- Holds three AA cells (up to 14.5 × 50.5 mm), the power switch and the main board in a toy's belly. 100,000 a year.
- Datum: x aft of the front hip axis, y to the right of the middle plane, heights from the floor.
- Trunk ribs, beyond y ±19.5, leave x 23.25 to 81.15, 23.9 each side, up to height 52.3. Below height 45 they stand 22.6 from the middle.
- Cells lie along x at height 43.5, 14.7 apart. The door below holds them up.
- Contact plates, 0.5 thick and 12 high: 11.5 wide at y 14.7 (front) and -14.7 (rear); 26.2 wide at y -7.35 (front) and 7.35 (rear). The narrow ones have tags 3.4 wide to solder above. Springs push with 6 N a cell.
- Board: 1 thick, underside at 58.5, holes at x 33 and 71 on the middle plane, for 2.6 × 8 tapping screws.
- Switch: 8.5 × 3.7 × 3.5, at (84.3, -5.4), its back at height 38.5, lever down, pushed sideways.
- Door screw: M2.5, at (85.5, 5), tip at 43.4, threaded only over its last 4 mm, undone at every change of cells. The door's post round it ends at height 38.5.

Cells, switch and board can share one moulding if everything opens up or down, so I draw the box upward in ABS with walls of about 1.2 mm.

The side walls stop at height 45 and stand on the trunk's ribs, so the closed trunk traps the box without screws. Only the end walls reach lower, where they carry the plates.

Each plate slides up into a T-slot 0.1 mm narrower than itself. A lip along its edges stands 0.85 mm proud of its face. A cell's pip, at least 1 mm high, reaches past it, while the flat end of a reversed cell is held off.

A rear shelf carries the switch. Rigid end walls take the finger's push, and two hooks only hold the switch up. The door screw runs in a brass insert, since threads in ABS would wear with each change of cells. The insert sits above a step, and the screw pulls it down onto that. Two posts lift the board to 58.5.

CAD program (FreeCAD, mm):

```python
"""Battery box."""

import math
import FreeCAD as App
import Part
from FreeCAD import Vector

THIN = 1.2  # walls
RIB = 1.3
DRAFT = 1
RIB_DRAFT = 0.6
PLAY = 0.2  # on the switch's length and width
GAP = 0.15  # from the switch's slot to its end walls
PRESS = 0.05
PILOT = 2.1
CLEAR = 2.9
BOSS_D = 5.2
DOOR_SCREW_L = 10
INSERT_D, INSERT_L = 3.5, 4
CELL_PITCH = 14.7
BAY_X, BAY_HALF, BAY_ROOF, BAY_SIDE, BAY_END = (24.7, 79.7), 22.5, 51, 45, 38.5
DOOR_SCREW = (85.5, 5)
DOOR_SEAT = 33.4
PLATE_T = 0.5
PLATE_W = 11.5
PLATE_LIP = 0.85
TAG = (3.4, 5, 1.2)
SWITCH_AT, SWITCH_HOOK = (84.3, -5.4), (0.9, 4, 0.35)  # each hook: thickness, width and catch
SWITCH_WALL, SWITCH_WINDOW, SHELF = (1.8, 3.3), 6, (88.2, (-13, 9.5))  # each end wall: thickness and height
SWITCH = (8.5, 3.7, 3.5)
BOARD_X = 52
BOARD_HEIGHT = 58.5
BOARD_POST_X = 19


def sin(angle):
    return math.sin(math.radians(angle))


def cos(angle):
    return math.cos(math.radians(angle))


def tan(angle):
    return math.tan(math.radians(angle))


def polar(radius, angle, centre=(0, 0)):
    return centre[0] + radius * cos(angle), centre[1] + radius * sin(angle)


def bearing(a, b):
    return math.degrees(math.atan2(b[1] - a[1], b[0] - a[0]))


def rod(d, z0, z1, at=(0, 0), draft=0):
    """A round along z, d across at z0, narrowing by draft toward z1."""
    base, way, length = Vector(at[0], at[1], z0), Vector(0, 0, math.copysign(1, z1 - z0)), abs(z1 - z0)
    if draft:
        return Part.makeCone(d / 2, d / 2 - length * tan(draft), length, base, way)
    return Part.makeCylinder(d / 2, length, base, way)


def block(xs, ys, zs):
    return Part.makeBox(*(abs(b - a) for a, b in (xs, ys, zs)), Vector(min(xs), min(ys), min(zs)))


def outline(corners, inset=0):
    """A flat polygon; a corner's third number is its radius. inset moves every side inward."""
    points = [Vector(c[0], c[1], 0) for c in corners]
    hand = math.copysign(1, sum(a.cross(b).z for a, b in zip(points, points[1:] + points[:1])))
    runs = []
    for k, corner in enumerate(corners):
        come, go = (points[k] - points[k - 1]).normalize(), (points[(k + 1) % len(points)] - points[k]).normalize()
        tip = points[k] + Vector(0, 0, hand).cross(come + go) * (inset / (1 + come.dot(go)))
        radius = sum(corner[2:]) and corner[2] - inset * math.copysign(1, hand * come.cross(go).z)
        if radius > 0:
            half = math.degrees(come.getAngle(go)) / 2
            middle = tip + (go - come).normalize() * (radius * (1 / cos(half) - 1))
            runs.append([tip - come * (radius * tan(half)), middle, tip + go * (radius * tan(half))])
        else:
            runs.append([tip])
    edges = []
    for run, following in zip(runs, runs[1:] + runs[:1]):
        if len(run) > 1:
            edges.append(Part.Arc(*run).toShape())
        edges.append(Part.LineSegment(run[-1], following[0]).toShape())
    return Part.Wire(edges)


def prism(corners, z0, z1, draft=0):
    """The polygon drawn from z0 to z1, narrowing by draft."""
    start = outline(corners).translated(Vector(0, 0, z0))
    if not draft:
        return Part.Face(start).extrude(Vector(0, 0, z1 - z0))
    end = outline(corners, abs(z1 - z0) * tan(draft)).translated(Vector(0, 0, z1))
    return Part.makeLoft([start, end], True, True)


def rib(a, b, z0, z1, thick=RIB, draft=RIB_DRAFT):
    """A wall from a to b in plan, thick at its free edge z0 and growing toward its root z1."""
    side = bearing(a, b) + 90
    return prism([polar(thick / 2, side, a), polar(thick / 2, side, b), polar(-thick / 2, side, b), polar(-thick / 2, side, a)], z0, z1, -draft)


def placed(shape, placement):
    return shape.transformed(placement.toMatrix())


SHELF_TOP = BAY_END + RIB
INSERT_TOP = DOOR_SEAT + DOOR_SCREW_L
SWITCH_PLACE = App.Placement(Vector(*SWITCH_AT, BAY_END), App.Rotation(Vector(1, -1, 0), 180))  # x along -y, z down
SIDE = App.Placement(Vector(0, 0, 0), App.Rotation(Vector(1, 0, 0), 90))  # from side view to the product's frame
END_VIEW = App.Placement(Vector(0, 0, 0), App.Rotation(Vector(1, 1, 1), 120))  # x along y, y along z


def plan(xs, half, radius=0):
    return [(xs[0], -half, radius), (xs[1], -half, radius), (xs[1], half, radius), (xs[0], half, radius)]


def centred(at, size, radius=0):
    return [(at[0] + x, at[1] + y, r) for x, y, r in plan((-size[0] / 2, size[0] / 2), size[1] / 2, radius)]


CONTACTS = [(0, CELL_PITCH, False), (0, -CELL_PITCH / 2, True), (1, -CELL_PITCH, False), (1, CELL_PITCH / 2, True)]  # end of the bay, y, and whether it bridges two cells


def switch_slot():
    """For the switch's pins; the mould also reaches the hooks' catches through it."""
    return placed(prism(centred((0, 0), (SWITCH_WINDOW, SWITCH[1] + PLAY)), SWITCH[2] + 0.1, -RIB - 1, -RIB_DRAFT), SWITCH_PLACE)


def switch_holder():
    """Two U-shaped end walls take the push of a finger; a hook on each long side holds the switch up against the shelf."""
    (thick, wide, catch), (end, high), y, z = SWITCH_HOOK, SWITCH_WALL, (SWITCH[1] + PLAY) / 2, SWITCH[2] + 0.1
    tip = SWITCH[1] / 2 - catch
    hook = placed(prism([(y, 0), (y + thick + 0.1, 0), (y + thick, z + 1.3), (y + 0.1, z + 1.3), (tip + 0.02, z + 0.3), (tip, z), (y, z)], -wide, wide), END_VIEW)
    hook = hook.common(prism(centred((0, y), (wide, 4)), 0, 6, RIB_DRAFT))
    wall = prism(plan((SWITCH_WINDOW / 2 + GAP, (SWITCH[0] + PLAY) / 2 + end), y + 1.1, 0.3), 0, high, RIB_DRAFT)
    wall = wall.cut(prism(centred((0, 0), (SWITCH[0] + PLAY, SWITCH[1] + PLAY)), 0, high, -RIB_DRAFT))
    turns = [App.Placement(Vector(0, 0, 0), App.Rotation(Vector(0, 0, 1), angle)) for angle in (0, 180)]
    return [placed(part, SWITCH_PLACE * turn) for turn in turns for part in (hook, wall)]


top, outside = BAY_ROOF + THIN, (BAY_X[0] - THIN, BAY_X[1] + THIN)
box = prism(plan(outside, BAY_HALF + THIN + 0.1, 1), BAY_END, top, RIB_DRAFT)
box = box.cut([prism(centred((BOARD_X, side * (BAY_HALF + 4.4)), (70, 10)), BAY_SIDE, BAY_END - 1, -DRAFT) for side in (1, -1)])  # only the end walls reach down to the door
face, lean = PLATE_T + PLATE_LIP, (BAY_ROOF - BAY_END) * tan(RIB_DRAFT)
box = box.cut(prism(plan((BAY_X[0] + face, BAY_X[1] - face), BAY_HALF - 0.15), BAY_ROOF, BAY_END - 1, -RIB_DRAFT))
for end, y, bridge in CONTACTS:  # a T-slot for each plate
    x, way, half = BAY_X[end], 1 - 2 * end, (PLATE_W + bridge * CELL_PITCH) / 2
    slot = [(x, BAY_ROOF), (x + way * (PLATE_T + 0.05), BAY_ROOF), (x + way * (PLATE_T + 0.05 + lean), BAY_END), (x - way * lean, BAY_END)]
    box = box.cut(placed(prism(slot, PRESS - half - y, half - PRESS - y), SIDE))
    box = box.cut(prism(centred((x + way * 1.8, y), (3, 2 * half - 2.2)), BAY_ROOF, BAY_END, -RIB_DRAFT))
    if not bridge:
        box = box.cut(block((x, x + way * 1.4), (y - TAG[0] / 2 - 0.3, y + TAG[0] / 2 + 0.3), (BAY_ROOF, top)))
box = box.fuse([rib((BAY_X[0] + 8, y), (BAY_X[1] - 8, y), BAY_ROOF - 2.5, BAY_ROOF, 1) for y in (-CELL_PITCH / 2, CELL_PITCH / 2)])
edge, (left, right) = SHELF
box = box.fuse(prism([(outside[1] - 0.5, left), (edge, left, 1), (edge, right, 1), (outside[1] - 0.5, right)], BAY_END, SHELF_TOP, DRAFT))
box = box.fuse(switch_holder())
box = box.cut(switch_slot())
box = box.fuse(rod(2 * INSERT_D, INSERT_TOP, BAY_END, DOOR_SCREW, -RIB_DRAFT))
box = box.cut([rod(INSERT_D, INSERT_TOP, INSERT_TOP - INSERT_L, DOOR_SCREW, RIB_DRAFT), rod(CLEAR, BAY_END, INSERT_TOP, DOOR_SCREW)])  # the screw draws the insert onto its step
posts = [(BOARD_X + side * BOARD_POST_X, 0) for side in (1, -1)]
box = box.fuse([rod(BOSS_D, BOARD_HEIGHT, top, at, -RIB_DRAFT) for at in posts])
box = box.cut([rod(PILOT, BOARD_HEIGHT, BAY_ROOF, at, RIB_DRAFT) for at in posts])

result = box.removeSplitter()
Part.show(result)
```
